- Job: a hand-turned valve that lets oil out of a raised jack.
- Datum: the edge of a 2.5 mm hole that it must shut, with oil at 185 bar below. Heights are measured upward.
- Steel block above the hole: bore 7.5 mm from 1.5 to 14.5 mm; M10 × 1 thread from 18 to 32 mm. A 4 mm return port enters the bore at 5 mm.
- A cover plate at 35 mm, with an 8.4 mm hole, must keep the part in.
- A rod turns it through a 4 mm cross pin at 75 mm. The rod's 8 mm socket ends at 82 mm.
- It opens by 120° of turn. No oil may reach the thread.
- Torque: 0.6 N·m in use, 5 N·m once, to bed it in.
- 1,500 a year.

The spindle has to seal a small hole, meter the flow and keep oil out of its thread. It is turned from C45 and zinc-plated. The end is a 90° cone, so it centres itself on the hole's edge. Oil pushes it with only 18.5 × 4.9 mm² = 91 N, which the thread holds easily.

Above the cone a 6 mm neck leaves space round it for oil to reach the return port. Then comes a 7.4 mm guide with a groove for a 5 × 1.5 mm O-ring, 11 mm above the datum, between port and thread.

The M10 × 1 thread ends in a shoulder at 34 mm, 1 mm under the cover plate. A 120° turn lifts it 0.33 mm, so it stays 0.67 mm clear in use but cannot be screwed out. The 7.9 mm shank passes through the plate into the rod's socket and stops 1 mm short of its end. Its cross hole is a press fit for the pin.

CAD program (CadQuery, mm):

```python
"""Release spindle.

z = 0 lies 5 mm below the datum: the edge of the hole is at SEAT_Z.
"""

from math import radians, tan
import cadquery as cq

PLAY = 0.1
TIGHT = 0.03
ROD_D = 12
BLOCK_H = 40
SEAT_Z = 5
SPINDLE_RING = (5, 1.5)
ROD_Z = 46
ROD_SOCKET = 41
TIP_D = 8
CROSS_PIN = 4
CROSS_PIN_Z = 80
NEEDLE_SEAT = 2.5
NEEDLE_ANGLE = 90
SPINDLE_PITCH = 1


def turned(*profile):
    """A piece revolved about z from its (diameter, z) corners."""
    return (
        cq.Workplane("XZ")
        .polyline([(d / 2, z) for d, z in profile])
        .close()
        .revolve(360, (0, 0, 0), (0, 1, 0))
    )


BLOCK_BORE = 7.5
SPINDLE_SEAL_Z, SPINDLE_THREAD = 16, (26, BLOCK_H - SPINDLE_PITCH)

z, pilot, groove, top = SPINDLE_SEAL_Z, BLOCK_BORE - PLAY, BLOCK_BORE - 1.6 * SPINDLE_RING[1], ROD_Z + ROD_SOCKET - 1
foot, shoulder = SPINDLE_THREAD
cone = [(d, SEAT_Z + (d - NEEDLE_SEAT) / 2 / tan(radians(NEEDLE_ANGLE / 2))) for d in (1.8, 6)]
spindle = turned((0, cone[0][1]), *cone, (6, z - 4), (pilot, z - 3), (pilot, z - 1), (groove, z - 1), (groove, z + 1), (pilot, z + 1),
                 (pilot, foot), (9.4, foot), (10, foot + 0.3), (10, shoulder - 0.3), (9.4, shoulder), (TIP_D - PLAY, shoulder),
                 (TIP_D - PLAY, top - 0.5), (TIP_D - 1, top), (0, top))
cross_hole = (
    cq.Workplane("XZ", origin=(0, 0, CROSS_PIN_Z))
    .circle((CROSS_PIN - TIGHT) / 2)
    .extrude(ROD_D / 2, both=True)
)

result = spindle.cut(cross_hole)
```
